- Job: the lid of a quadcopter's body. It closes the electronics bay and ties the four arm hinges together.
- Datum: body centre, x to the side, y aft; the arms lie on the diagonals.
- Hinge blocks: M3 threads 97 and 127 out along each diagonal, 13 to either side; the blocks end at 151.
- Spacers, 6 mm, M3: (±58, ±29) and (±79, 0).
- Side walls: tabs 0.8 thick at x = ±72, from 22 to 34 either side of y = 0.
- End walls: tabs 2 thick on arcs of radius 186 about (0, ±279), 42 to 56 along the arc from the middle.
- Antenna foot, 15 across, at (0, -62): an M3 screw from below and a 1.5 pin at x = -5.75. Its lead passes beside it with a 10.2 × 2.5 plug.
- Latch knobs lie below the lid, 135 out along each diagonal, and end 36.5 to either side. A finger must reach them from above.
- Load: 36 N of thrust, 350 out on each arm.
- Outdoors; 60 a year.

1. Thrust bends each hinge block with 36 × 0.238 = 8.6 N m about its middle. Over the 37 mm between the body's plates that is about 230 N in the lid. Across two screw holes at a 42 wide corner, 0.8 mm sheet takes 8 MPa, which is little for 7075-T6. But thrust squeezes the lid, so buckling sets its thickness. The four blocks together press 2 × 230 × cos 45° = 325 N across its middle, which is 194 wide: 1.7 N/mm. Between spacers 116 apart, taken as hinged lines, a sheet with a bending stiffness of 3,400 N mm buckles at about π² × 3,400 / 116² = 2.5 N/mm. So 0.8 is light and should hold, but only about 1.5 times over. Before the first flight, pull all four arms up together with 36 N at the motors; if the lid bows, make it 1 mm thick, which bears nearly twice as much.
2. The outline runs out to 152 at each corner, over the whole hinge block. Between corners the edges are hollow, to 97 fore and aft and 86 at the sides. Straight edges would cover the latch knobs; the hollow ones bare their ends by 10 mm or more.
3. The wall slots are 0.4 wider than the tabs, so the walls drop in without force.
4. Beside the antenna foot are two slots 17 × 5; the plug passes through one.
5. At 60 a year the plate is routed from sheet, which needs no tool, and then anodised.

The part in CadQuery (millimetres):

```python
"""Top plate."""

from math import cos, degrees, radians, sin
import cadquery as cq

PLATE = 2
SHEET = 0.8
M3_CLEAR = 3.2
MAST_PIN = 1.5
PIN_PLAY = 0.1
TIP_R, TIP_HALF, TIP_ROUND = 152, 21, 6
NOSE_Y, WAIST_X = 97, 86
SPACERS = [(x, y) for x in (-58, 58) for y in (-29, 29)] + [(-79, 0), (79, 0)]
WALL_INSET = 4
WALL_TAB = (42, 56)
SIDE_X = 72
SIDE_TAB = (22, 34)
WALL_PLAY = 0.4
TAB_SLOT = PLATE + WALL_PLAY
SIDE_SLOT = SHEET + WALL_PLAY
ARM_ANGLES = [225, 315, 45, 135]  # rotors 1 to 4: front right, front left, rear left, rear right
BLOCK_SCREWS = [(x, y) for x in (97, 127) for y in (-13, 13)]
MAST_Y = -62
FOOT_PIN_X = 5.75
LEAD_HOLE = (17, 5)
LEAD_HOLE_X = 18


def polar(r, angle):
    return r * cos(radians(angle)), r * sin(radians(angle))


def turned(x, y, angle):
    c, s = polar(1, angle)
    return x * c - y * s, x * s + y * c


CORNER_NEAR, CORNER_FAR = turned(TIP_R, TIP_HALF, 45)
NOSE_R = (CORNER_NEAR**2 + (CORNER_FAR - NOSE_Y) ** 2) / (2 * (CORNER_FAR - NOSE_Y))
WALL_R, WALL_CENTRE = NOSE_R + WALL_INSET, NOSE_Y + NOSE_R


def wall_point(r, along, s, t):
    x, y = polar(r, degrees(along / WALL_R) - 90)
    return t * x, s * (WALL_CENTRE + y)


def body():
    near, far = CORNER_NEAR, CORNER_FAR
    plate = (
        cq.Workplane("XY")
        .moveTo(near, far)
        .threePointArc((0, NOSE_Y), (-near, far))
        .lineTo(-far, near)
        .threePointArc((-WAIST_X, 0), (-far, -near))
        .lineTo(-near, -far)
        .threePointArc((0, -NOSE_Y), (near, -far))
        .lineTo(far, -near)
        .threePointArc((WAIST_X, 0), (far, near))
        .close()
        .extrude(SHEET)
        .edges("|Z")
        .fillet(TIP_ROUND)
    )

    first, last = WALL_TAB
    middle = (first + last) / 2
    inner, outer = WALL_R - TAB_SLOT / 2, WALL_R + TAB_SLOT / 2
    for s in (1, -1):
        for t in (1, -1):
            tab = (
                cq.Workplane("XY")
                .moveTo(*wall_point(inner, first, s, t))
                .threePointArc(wall_point(inner, middle, s, t), wall_point(inner, last, s, t))
                .tangentArcPoint(wall_point(outer, last, s, t), relative=False)
                .threePointArc(wall_point(outer, middle, s, t), wall_point(outer, first, s, t))
                .tangentArcPoint(wall_point(inner, first, s, t), relative=False)
                .close()
                .extrude(SHEET)
            )
            plate = plate.cut(tab)

    side_tabs = (
        cq.Workplane("XY")
        .rarray(2 * SIDE_X, sum(SIDE_TAB), 2, 2)
        .slot2D(SIDE_TAB[1] - SIDE_TAB[0] + SIDE_SLOT, SIDE_SLOT, 90)
        .extrude(SHEET)
    )
    screws = (
        cq.Workplane("XY")
        .pushPoints(SPACERS + [turned(x, y, a) for a in ARM_ANGLES for x, y in BLOCK_SCREWS])
        .circle(M3_CLEAR / 2)
        .extrude(SHEET)
    )
    return plate.cut(side_tabs).cut(screws)


mast_holes = (
    cq.Workplane("XY")
    .pushPoints([(-LEAD_HOLE_X, MAST_Y), (LEAD_HOLE_X, MAST_Y)])
    .slot2D(*LEAD_HOLE)
    .extrude(SHEET)
    .pushPoints([(0, MAST_Y)])
    .circle(M3_CLEAR / 2)
    .extrude(SHEET)
    .pushPoints([(-FOOT_PIN_X, MAST_Y)])
    .circle((MAST_PIN + PIN_PLAY) / 2)
    .extrude(SHEET)
)

result = body().cut(mast_holes)
```
